A telescopic slide runs 700 mm out of a vehicle. This part ends its stroke against rubber-like buffers and tells two inductive proximity switches where it is.

Datum: the front end of the slide's bar, at home, and the bar's outer face. All lies at the bar's mid-height.
- Bar: 9 thick, with a 6.6 hole 8 behind the end. An axle with an M6 thread sits in it 30 behind; its screw comes from outside, through this part.
- Front buffer: 16 across, centred on the bar's outer face, its face 2 ahead.
- Rear buffer: 16 across, centred 23 out, its face 748 behind. It must be met after 708 of travel.
- Switches: faces 31.5 out, range 4, at 36 and 712 behind. They should trip about 30 before either end of the stroke.
- A fixed wall stands 33 out. A rail on the bar starts 79 behind.
- Impact force: 2 kN. 400 a year.

Both buffer and switches settle the length: 748 - 708 = 40 mm. With that length the block also reaches each switch roughly 30 mm before the stroke ends, so one piece does both jobs.

It stands 29 mm out from the bar. That leaves 2.5 mm to the switches, inside their range of 4, and 4 mm to the wall, and it covers 14 of the buffer's 16 mm. It is 20 high.

The buffer pushes 23 mm off the bar, so 2 kN gives 46 N m. That tends to lift the block's rear end, which the axle's screw, 30 mm from the front edge, holds with up to 1.5 kN. This screw passes through the block under a countersunk head, flush so that it can't touch a switch, and a second M6 from the bar's side enters a thread 22 mm away and keeps the block from turning.

S355, like any plain steel, gives inductive switches their full range. The 29 x 40 outline is laser cut from 20 mm plate, then drilled, countersunk, tapped and blackened.

The model, in CadQuery:

```python
"""Stop block. Meets the buffer at either end of the stroke, and is the flag of both reach switches. The front axle's screw passes through it.

The brief's datum lies at X = 312 (the bar's outer face), Y = -582 (its front end) and Z = 10 (its mid-height). +X points out from the bar, and +Y behind."""

import cadquery as cq

CLEAR = {3: 3.4, 4: 4.5, 5: 5.5, 6: 6.6, 8: 9}
SUNK = {3: 6.8, 4: 9, 6: 13.5, 8: 18}  # countersinks for ISO 10642
FORK_X = 192
FORK_HALF = 81
WASHER_T = 1
CARRIAGE_T = 5
GUIDE_H = 24
SLIDE_T = 9
CARRIAGE_X = FORK_X + FORK_HALF + WASHER_T
CARRIAGE_OUT = CARRIAGE_X + CARRIAGE_T
SLIDE_X = CARRIAGE_OUT + GUIDE_H
SLIDE_OUT = SLIDE_X + SLIDE_T
SLIDE_Y = (-582, 602)
STOP_SCREW_Y = SLIDE_Y[0] + 8
STOP_BLOCK = (29, 40, 20)
AXLE_THREAD = 18
SHEAVE_Y = (-552, 570)


def along(x, y=0, z=0):
    """A lengthwise plane: its X and Y are the model's y and z, and it faces +x."""
    return cq.Workplane("YZ", origin=(x, y, z))


middle = STOP_BLOCK[2] / 2
stop = (
    cq.Workplane("XY", origin=(SLIDE_OUT, SLIDE_Y[0], 0))
    .box(*STOP_BLOCK, centered=False)
    .copyWorkplane(along(SLIDE_OUT + STOP_BLOCK[0]))
    .pushPoints([(SHEAVE_Y[0], middle)])
    .cskHole(CLEAR[6], SUNK[6], 90)
)
bore = along(SLIDE_OUT, STOP_SCREW_Y, middle).circle(6 / 2).extrude(AXLE_THREAD)

result = stop.cut(bore)
```
